A ruler that draws circles swings about a small spool, which a child holds on the centre mark with a fingertip, pressing with up to 10 N. This part is the spool's lower half. Heights are from the paper.

The ruler has a 6.5 mm hole from 1.7 to 3.5 mm, its lower edge rounded by 0.4 mm, and below that a 9.5 mm recess open to the paper. The upper half is a clear polycarbonate button. The underside of its head sits at 3.8 mm, and its 3.75 mm pin reaches down to 1.8 mm, with a 1.6 mm sighting hole through it. The two halves must never come apart. The ruler has to turn freely while the finger presses, and the spool must not creep on the paper. Sharp points are not allowed in class. We need 200,000 a year.

The finger's force has to reach the paper without squeezing the ruler. So the sleeve rises to 3.8 mm, where the button's head rests on it 0.3 mm above the ruler, and the collar's top stays at 1.6 mm, 0.1 mm below the recess roof.

The sleeve is 6.3 mm across, which gives the hole 0.2 mm of play. The 8.5 mm collar cannot pass through the hole.

It is moulded in clear polycarbonate, like the button, so the two can be welded by ultrasound. A press fit would keep the 1.15 mm sleeve wall in tension and invite cracks. The 4 mm socket has its floor at 1.6 mm, leaving 0.2 mm under the pin for melt, and a 60 degree ridge on the floor starts the weld. The mould parts on top of the collar, so the sleeve has no seam.

Twelve points, 0.3 mm high and 0.4 mm across at the tip, press on the paper with 10 / (12 x 0.126) = 6.6 MPa. They are blunt enough for a classroom.

CAD program (FreeCAD, mm):

```python
"""Pivot foot. Lower collar, and the sleeve that the ruler turns on. The origin is on the paper."""

import math

import FreeCAD as App
import Part
from FreeCAD import Vector

DRAFT = 1  # seats, pin holes and walls under 3 high may go without
GUIDE_PLAY = 0.2  # between the sleeve and the ruler's hole
ROOT_R, LEAD_IN = 0.3, 0.3  # inside corners, and chamfers of pins and sockets
RULER_T = 3.5
REBATE_H = 1.7
PIVOT_D = 6.5
SIGHT_D = 1.6
HEAD_Z = RULER_T + 0.3  # under a finger the head stays clear of the ruler
FOOT_D, FOOT_TOP = 8.5, REBATE_H - 0.1
SOLE_Z, FLOOR_Z = 0.3, 1.6  # the foot's underside and socket floor, above the paper
PIN_D = 4
DIRECTOR_D, DIRECTOR_W = 2.5, 0.6  # energy director of the ultrasonic weld, a ridge of 60 degrees
GRIPS, GRIP_CIRCLE, GRIP_D, GRIP_TIP_D = 12, 6.5, 1, 0.4  # blunt points that bite the paper


def circles(shape):
    return [edge for edge in shape.Edges if isinstance(edge.Curve, Part.Circle)]


def inside_corners(edge):
    """The level ones, where a wall stands on a floor."""
    return edge.Curve.Center.z < RULER_T and PIN_D - ROOT_R < 2 * edge.Curve.Radius < PIVOT_D


foot_h = FOOT_TOP - SOLE_Z
foot = Part.makeCone(
    FOOT_D / 2 - foot_h * math.tan(math.radians(DRAFT)), FOOT_D / 2, foot_h, Vector(0, 0, SOLE_Z)
)
pivot = Part.makeCylinder((PIVOT_D - GUIDE_PLAY) / 2, HEAD_Z - FOOT_TOP, Vector(0, 0, FOOT_TOP))
foot = foot.fuse(pivot).removeSplitter()

# Socket for the button, and sighting hole
foot = foot.cut(Part.makeCylinder(PIN_D / 2, HEAD_Z - FLOOR_Z, Vector(0, 0, FLOOR_Z)))
foot = foot.cut(Part.makeCylinder(SIGHT_D / 2, HEAD_Z))
foot = foot.makeFillet(ROOT_R, [edge for edge in circles(foot) if inside_corners(edge)])
head_edges = [edge for edge in circles(foot) if edge.Curve.Center.z > RULER_T]
foot = foot.makeChamfer(LEAD_IN, [min(head_edges, key=lambda edge: edge.Curve.Radius)])

# Energy director, as moulded: its tip melts into the button's pin
profile = Part.makePolygon(
    [
        Vector((DIRECTOR_D - DIRECTOR_W) / 2, 0, FLOOR_Z),
        Vector((DIRECTOR_D + DIRECTOR_W) / 2, 0, FLOOR_Z),
        Vector(DIRECTOR_D / 2, 0, FLOOR_Z + DIRECTOR_W * math.sin(math.radians(60))),
        Vector((DIRECTOR_D - DIRECTOR_W) / 2, 0, FLOOR_Z),
    ]
)
director = Part.Face(profile).revolve(Vector(0, 0, 0), Vector(0, 0, 1), 360)

# Grip points
grip = Part.makeCone(GRIP_TIP_D / 2, GRIP_D / 2, SOLE_Z, Vector(GRIP_CIRCLE / 2, 0, 0))
grips = [
    grip.rotated(Vector(0, 0, 0), Vector(0, 0, 1), i * 360 / GRIPS) for i in range(GRIPS)
]

result = foot.multiFuse([director] + grips).removeSplitter()
Part.show(result)
```
